For the suction fan of a robot cleaner we need a bladed rotor, 50,000 a year, that moves about 3.6 l/s at 13,000 rpm, turning anticlockwise as seen from the motor. It goes on a knurled 2 mm motor shaft that stands 10.5 out of the motor's face, with the rotor's back 4.9 from that face. A separate flat ring with an eye of 28 mm will be welded over the blades' free edges, and a low rim on it, 54.6 inside, must centre them. The fan takes 3 mN m when running and up to 30 mN m at its peak, as when it starts, and breathes filtered air at room temperature.

At 13,000 rpm a 55 mm disc runs at 37 m/s at its edge. Its own pull gives a stress of about 1,050 × 37² = 1.4 MPa, which is little for ABS, and ABS welds well to a ring of the same plastic.

Nine blades, 6 high, stand on a back disc 1.3 thick. They start just inside the 28 mm eye, so they catch the air as it turns outward, and lean back against the rotation. Their ends stay within a radius of 27.3, so the ring's rim slips over them. Each blade is 1.4 thick at the disc and about 1.15 at its free edge, which lets the mould open straight and leaves a narrow edge to melt in the weld.

The hub's bore is 1.97 for the knurled shaft of 2. The shaft reaches 5.6 into it, and about 5 of that grips behind the chamfers. The peak of 30 mN m is 30 N at the shaft's surface, or 30 / (π × 2 × 5) = 1 MPa of shear, which is little for ABS pressed onto a knurl. The hub tapers toward the eye, out of the air's way.

The model, in CadQuery:

```python
"""Impeller. The blades' free edges lie on z = 0."""

import cadquery as cq

PIN_SEAT = 1.97
IMPELLER_D = 55
EYE_D = 28
BLADES = 9
IMPELLER_SKIN = 1.3
BLADE_H = 6
BLADE_T = 1.4

# The blade's outline: an arc thickened to both sides, with round ends
sweep = cq.Edge.makeThreePointArc(
    cq.Vector(EYE_D / 2 - 1.5, 0), cq.Vector(19, -6.5), cq.Vector(20.8, -16.6)
)
points = [sweep.positionAt(t) for t in (0, 0.5, 1)]
along = [sweep.tangentAt(t) * (BLADE_T / 2) for t in (0, 0.5, 1)]
across = [a.cross(cq.Vector(0, 0, 1)) for a in along]
right = [(p + n).toTuple()[:2] for p, n in zip(points, across)]
left = [(p - n).toTuple()[:2] for p, n in zip(points, across)]
tail = (points[0] - along[0]).toTuple()[:2]
tip = (points[2] + along[2]).toTuple()[:2]

# Blade and hub are drawn upward from their roots, then turned over onto the disc
blade = (
    cq.Workplane("XY")
    .moveTo(*right[0])
    .threePointArc(right[1], right[2])
    .threePointArc(tip, left[2])
    .threePointArc(left[1], left[0])
    .threePointArc(tail, right[0])
    .close()
    .extrude(BLADE_H, taper=1.2)
    .mirror("XY")
    .translate((0, 0, BLADE_H))
)
hub = (
    cq.Workplane("XY")
    .circle(6 / 2)
    .extrude(BLADE_H - 1, taper=5)
    .mirror("XY")
    .translate((0, 0, BLADE_H))
)

impeller = (
    cq.Workplane("XY", origin=(0, 0, BLADE_H))
    .circle(IMPELLER_D / 2)
    .extrude(IMPELLER_SKIN)
    .union(hub)
)
for k in range(BLADES):
    impeller = impeller.union(blade.rotate((0, 0, 0), (0, 0, 1), 360 * k / BLADES))

result = (
    impeller.faces(">Z")
    .workplane(origin=(0, 0, BLADE_H + IMPELLER_SKIN))
    .cskHole(PIN_SEAT, 2.6, 90)
)
```
